A laser head's protective window is a wearing part, and the operator changes it from below; this piece holds it in. The window is 80 mm across and 3 mm thick and lies on an O-ring. Pressed home, its outer face is flush with the surrounding seat, and the O-ring is then squeezed as intended. The seat lies in a round pocket, 105 mm across and 5 mm deep, and purge air sweeps over the pocket's mouth. The beam needs a clear 70 mm. Below the pocket there is open space for screw heads. Dust and stray laser light reach the piece. 200 are needed yearly, plus spares.

Since the window ends flush with its seat, a flat ring can press on both: it stops on the seat, so the operator cannot crush the window or over-squeeze the O-ring. No step has to be machined, and the ring can be laser-cut from 4 mm 6061 sheet.

The 70 mm opening keeps the beam clear and leaves a 5 mm lip on the glass all round. The outside is 104 mm, 1 mm less than the pocket, so it lifts out easily. At 4 mm thick it stays 1 mm below the pocket's mouth, out of the air stream.

Four M4 screws on a 92 mm circle pass beside the window, whose edge is 4 mm from their threads. Black anodising reduces the stray light that the ring reflects back into the head.

CAD program (build123d, mm):

```python
"""Window ring."""

import math
from functools import cache
from typing import NamedTuple
from build123d import *

ORIGIN, CENTRE, CUT = Location(), ((0, 0),), Mode.SUBTRACT
PITCH = {3: 0.5, 4: 0.7, 5: 0.8, 6: 1, 8: 1.25, 10: 1.5, 12: 1.75, 16: 2, 20: 2.5}
CLEARANCE = {3: 3.4, 4: 4.5, 5: 5.5, 6: 6.6, 8: 9, 10: 11, 12: 13.5, 16: 17.5, 20: 22}
HEAD = {3: 5.5, 4: 7, 5: 8.5, 6: 10, 8: 13, 10: 16, 12: 18, 16: 24, 20: 30}
COUNTERBORE = {3: 6.5, 4: 8, 5: 10, 6: 11, 8: 15, 10: 18, 12: 20, 16: 26, 20: 33}


def lift(z):
    return Pos(0, 0, z)


def polar(radius, angle, about=(0, 0)):
    return about[0] + radius * math.cos(math.radians(angle)), about[1] + radius * math.sin(math.radians(angle))


def ring(diameter, count, first=None):
    first = 180 / count if first is None else first
    return tuple(polar(diameter / 2, first + 360 * k / count) for k in range(count))


class Bolts(NamedTuple):
    """A pattern of screws: the thread starts at z = 0 of a mounting face, the heads bear at z = grip."""
    name: str
    size: int
    length: int
    grip: float
    spots: tuple = CENTRE
    standard: str = "ISO4762"

    @property
    def thread_depth(self):
        return self.length - self.grip + 2 * PITCH[self.size]

    @property
    def drill_depth(self):
        return self.thread_depth + 2 * PITCH[self.size]

    def on(self, *faces):
        return [face * Pos(x, y, self.grip) * make_screw(self.size, self.length, self.standard) for face in faces for x, y in self.spots]

    def set(self, *places):
        return [f"{self.name}-{(place - 1) * len(self.spots) + k + 1}" for place in places or (1,) for k in range(len(self.spots))]


WINDOW_CLEAR = 70
WINDOW_RING_D = 104
WINDOW_SCREWS = Bolts("Window ring screw", 4, 12, 4, ring(92, 4))


def outline(points):
    """A face through (x, y) or (x, y, corner radius)."""
    face = Face(Wire.make_polygon([p[:2] for p in points]))
    for x, y, radius in (p for p in points if len(p) > 2):
        face = face.fillet_2d(radius, [face.vertices().sort_by_distance((x, y, 0))[0]])
    return face if face.normal_at().Z > 0 else -face


def hexagon(flats):
    return outline(ring(flats / math.cos(math.pi / 6), 6, 0))


def prism(face, z0, z1, on=ORIGIN, taper=0, mode=Mode.ADD):
    """Extrudes a sketch from z0 to z1 over a face; with a taper it narrows toward z1."""
    if taper:
        drafted = Solid.extrude_taper(face, (0, 0, abs(z1 - z0)), taper)
        add(on * lift(z0) * (drafted if z1 > z0 else drafted.mirror(Plane.XY)), mode=mode)
    else:
        extrude(on * lift(min(z0, z1)) * face, abs(z1 - z0), dir=on.z_axis.direction, mode=mode)


def turned(points, on=ORIGIN, mode=Mode.ADD):
    """Revolves (radius, z) points about the z axis of a face."""
    revolve(on * Plane.XZ.location * outline(points), on.z_axis, mode=mode)


def rod(diameter, z0, z1, on=ORIGIN, spots=CENTRE, mode=Mode.ADD):
    with Locations([on * Pos(x, y, (z0 + z1) / 2) for x, y in spots]):
        Cylinder(diameter / 2, abs(z1 - z0), mode=mode)


def bore(diameter, z0, z1, on=ORIGIN, spots=CENTRE):
    rod(diameter, z0, z1, on, spots, CUT)


def cleared(bolts, on=ORIGIN, sunk=0):
    """Clearance holes, and counterbores that reach so far above the heads' seat."""
    bore(CLEARANCE[bolts.size], 0, bolts.grip, on, bolts.spots)
    if sunk:
        bore(COUNTERBORE[bolts.size], bolts.grip, bolts.grip + sunk, on, bolts.spots)


@cache
def make_screw(size, length, standard):
    with BuildPart() as screw:
        r, head = size / 2, HEAD[size] / 2
        if standard == "ISO7380":
            top = 0.55 * size
            turned([(0, -length), (r - 0.5, -length), (r, 0.5 - length), (r, 0), (0.9 * size, 0), (0.9 * size, 0.1 * size), (0.62 * size, top, 0.4 * size), (0, top)])
        else:
            top = size
            turned([(0, -length), (r - 0.5, -length), (r, 0.5 - length), (r, 0), (head, 0), (head, 0.9 * size), (head - 0.1 * size, top), (0, top)])
        prism(hexagon(0.8 * size if standard == "ISO4762" else 0.62 * size), 0.45 * top, top, mode=CUT)
    return screw.part


with BuildPart() as window_ring:
    rod(WINDOW_RING_D, 0, WINDOW_SCREWS.grip)
    bore(WINDOW_CLEAR, 0, WINDOW_SCREWS.grip)
    cleared(WINDOW_SCREWS)

result = window_ring.part
```
